The underside of our desk punch is open, and paper chips fall into it. We need a tray that closes it, keeps the chips in, protects a polished desk from the steel edge, and comes off by hand for emptying.

The punch's steel skirt measures 91.5 mm wide by 93.5 mm long outside, with 9 mm corner radii at the front and 21 mm at the rear. Its lower edge is level and stands on the tray's floor, so the tray carries the palm's push of about 200 N. Along the sides, the skirt is upright for at least 2.5 mm above that edge over the front 68 mm; further back it curves in sooner.

The tray must stay on when the punch is lifted. Together they go into a pocket 100 mm square. Paper passes over the front, so stay below 10 mm above the desk there. Dry office use; 500,000 a year.

A tray that is peeled off by a corner has to bend, and one that stands on polish has to be soft. LDPE does both, and injection moulding suits the quantity.

The floor is 1.4 mm thick and the rim nearly the same, for even cooling. The rim stands 4.6 mm above the desk and clears the skirt by 0.3 mm all round, which brings the outside to 94.9 x 96.9 mm, inside the pocket.

A rim tight all round would depend on every millimetre of a pressed skirt. Instead six ribs, 1.6 mm wide, press 0.3 mm on it, three a side. They all sit in the front 68 mm, where the skirt is upright. Their tops slope over the last 1.4 mm to lead the skirt in.

The outer wall has 1° of draft and the inside half a degree, with no undercut, so a plain two-plate mould will do. The gate goes at the rear of the rim, which keeps the underside flat.

CAD program (OpenSCAD, mm):

```openscad
/* Chip tray. */

$fn = 96;
eps = 0.001;

BASE_W = 91.5;
BASE_FRONT = -18;
BASE_REAR = 75.5;
BASE_FRONT_R = 9;
BASE_REAR_R = 21;
TRAY_T = 1.4;
TRAY_H = 4.6;
TRAY_PLAY = 0.3;
TRAY_DRAFT = 1;
TRAY_EDGE_R = 1;
RIM_R = 0.5;
// ribs inside the rim press on the skirt
RIB_YS = [-5, 22, 48];
RIB_W = 1.6;
RIB_GRIP = 0.3;
RIB_LEAD = 1.4;

tip = BASE_W / 2 - RIB_GRIP;
root = BASE_W / 2 + TRAY_PLAY + 0.1;

// A round corner of radius r at the foot, its wall leaning out by draft
module corner(r, draft, foot_r, top_r) {
    rotate_extrude($fn = 192)
        hull() {
            square([1, TRAY_H]);
            for (e = [[foot_r, foot_r], [TRAY_H - top_r, top_r]])
                translate([r + e[0] * tan(draft) - e[1] / cos(draft), e[0]])
                    circle(r = e[1], $fn = 48);
        }
}

// The base's outline in plan, grown all round at the foot, as a drafted solid
module footprint(grow, draft, foot_r, top_r) {
    hull()
        for (side = [-1, 1]) {
            translate([side * (BASE_W / 2 - BASE_FRONT_R), BASE_FRONT + BASE_FRONT_R, 0])
                corner(BASE_FRONT_R + grow, draft, foot_r, top_r);
            translate([side * (BASE_W / 2 - BASE_REAR_R), BASE_REAR - BASE_REAR_R, 0])
                corner(BASE_REAR_R + grow, draft, foot_r, top_r);
        }
}

// The tray's outside, as a solid
module tray_form() {
    footprint(TRAY_PLAY + TRAY_T - TRAY_H * tan(TRAY_DRAFT), TRAY_DRAFT, TRAY_EDGE_R, RIM_R);
}

module cavity() {
    translate([0, 0, TRAY_T])
        footprint(TRAY_PLAY, TRAY_DRAFT / 2, TRAY_T / 4, TRAY_T / 4);
}

// ribs, with a lead-in on top
module ribs() {
    for (side = [0, 1])
        mirror([side, 0, 0])
            rotate([90, 0, 0])
                linear_extrude(RIB_W, center = true)
                    polygon([
                        [tip, TRAY_T - eps],
                        [root, TRAY_T - eps],
                        [root, TRAY_H - eps],
                        [tip, TRAY_H - RIB_LEAD]
                    ]);
}

union() {
    difference() {
        tray_form();
        cavity();
    }
    for (y = RIB_YS)
        translate([0, y, 0])
            ribs();
}
```
